- Side frame in the nodding head of a robot. It joins the tilt drive to the face in front and to the rear cover. The head weighs about 3 kg.
- Datum: the tilt axis, level and across the head; x to the rear, z up.
- Tilt hub: 38 mm across, four M3 threads on a 30 mm circle. Its outer face lies 58 mm from the head's middle. It brings up to 7 N m.
- Face plate: its rear side is at x = -33. M4 threads 76 mm from the head's middle, at z = 23 and 200.
- Rear cover: seats at x = 114, also 76 mm from the middle, at z = 95 and 170. Its M4 screws come from behind, where no hand can hold a nut.
- The face plate's screws go in from behind, past this part.
- 100 a year.

Three faces have to be joined: hub, face plate and rear cover. One sheet bent twice to a channel gives all three, so I laser-cut and bend it from 2.28 mm 5052-H32, which is light and takes the bends.

The web lies on the hub. Four screws on the 30 mm circle share the torque: 7 N m/(4 × 15 mm) = 117 N each, which is little for M3. A 19 mm hole clears the axis.

Both flanges turn outward and end 84 mm from the head's middle. The front one has plain 4.5 mm holes. The rear one has clinch nuts, because the cover is screwed on blind.

The upper rear corner is cut away so that a driver reaches the top screw of the face plate. A 90 × 110 mm window saves weight, and the lower rear is cut off at a slope. The web stays whole round the hub and along the front flange.

CAD program (CadQuery, mm):

```python
"""Right head cheek. The tilt axis lies at x = 14, z = 1240, and the head's middle at y = 0."""

import cadquery as cq

AXIS_X = 50  # the window and the cut at the upper rear corner are placed from here
TILT_X, TILT_Z = 14, 1240  # over the middle of the head's underside, so that neither end of it dips far
T23, T30 = 2.28, 3.04  # sheet gauges
BEND_R = {T23: 2.5}
CLEAR = {3: 3.4, 4: 4.5}  # ISO 273
CLINCH_HOLE = 5.4
FORK_HALF = 40
HUB_L = 11
HUB_PCD = 30
CHEEK_Y = FORK_HALF + T30 + 4 + HUB_L
FACE_PLATE_X, CHEEK_BACK, CHEEK_TOP, CHEEK_HOLE_Y = -22, 128, 1459, 76
CHEEK_FRONT_HOLES, CHEEK_HOLES = (1263, 1440), (1335, 1410)

front, out = FACE_PLATE_X + T30, CHEEK_HOLE_Y + 8
bottom = TILT_Z - 22
width, depth, height = CHEEK_BACK - front, out - CHEEK_Y, CHEEK_TOP - bottom

# The bent sheet: a web with a flange at the front and at the back
inside = (
    cq.Workplane("XY", origin=(front + T23, CHEEK_Y + T23, bottom))
    .box(width - 2 * T23, depth, height, centered=False)
    .faces("<Y").edges("|Z").fillet(BEND_R[T23])
)
cheek = (
    cq.Workplane("XY", origin=(front, CHEEK_Y, bottom))
    .box(width, depth, height, centered=False)
    .faces("<Y").edges("|Z").fillet(BEND_R[T23] + T23)
    .cut(inside)
)

# Outline
lower_cut = (
    cq.Workplane("XZ")
    .polyline([
        (-40, 1200), (140, 1200), (140, 1320), (CHEEK_BACK - 10, 1320),
        (TILT_X + 22, bottom), (front + 10, bottom), (front + 10, 1256), (-40, 1256),
    ])
    .close()
    .extrude(-100)
)
upper_cut = (  # lets the driver reach the face's screw
    cq.Workplane("XZ")
    .polyline([
        (AXIS_X + 40, CHEEK_TOP), (CHEEK_BACK - 10, CHEEK_HOLES[1] + 14),
        (140, CHEEK_HOLES[1] + 14), (140, CHEEK_TOP),
    ])
    .close()
    .extrude(-100)
)

# Window and hub holes
window = (
    cq.Workplane("XZ")
    .center(AXIS_X + 4, 1368)
    .rect(90, 110)
    .extrude(-100)
    .edges("|Y").fillet(15)
)
hub_bore = cq.Workplane("XZ").center(TILT_X, TILT_Z).circle(19 / 2).extrude(-100)
hub_screws = (
    cq.Workplane("XZ")
    .center(TILT_X, TILT_Z)
    .polarArray(HUB_PCD / 2, 45, 360, 4)
    .circle(CLEAR[3] / 2)
    .extrude(-100)
)

# Holes in the flanges
front_holes = (
    cq.Workplane("YZ", origin=(front, 0, 0))
    .pushPoints([(CHEEK_HOLE_Y, z) for z in CHEEK_FRONT_HOLES])
    .circle(CLEAR[4] / 2)
    .extrude(5)
)
back_holes = (
    cq.Workplane("YZ", origin=(CHEEK_BACK, 0, 0))
    .pushPoints([(CHEEK_HOLE_Y, z) for z in CHEEK_HOLES])
    .circle(CLINCH_HOLE / 2)
    .extrude(-5)
)

result = (
    cheek.cut(lower_cut)
    .cut(upper_cut)
    .cut(window)
    .cut(hub_bore)
    .cut(hub_screws)
    .cut(front_holes)
    .cut(back_holes)
)
```
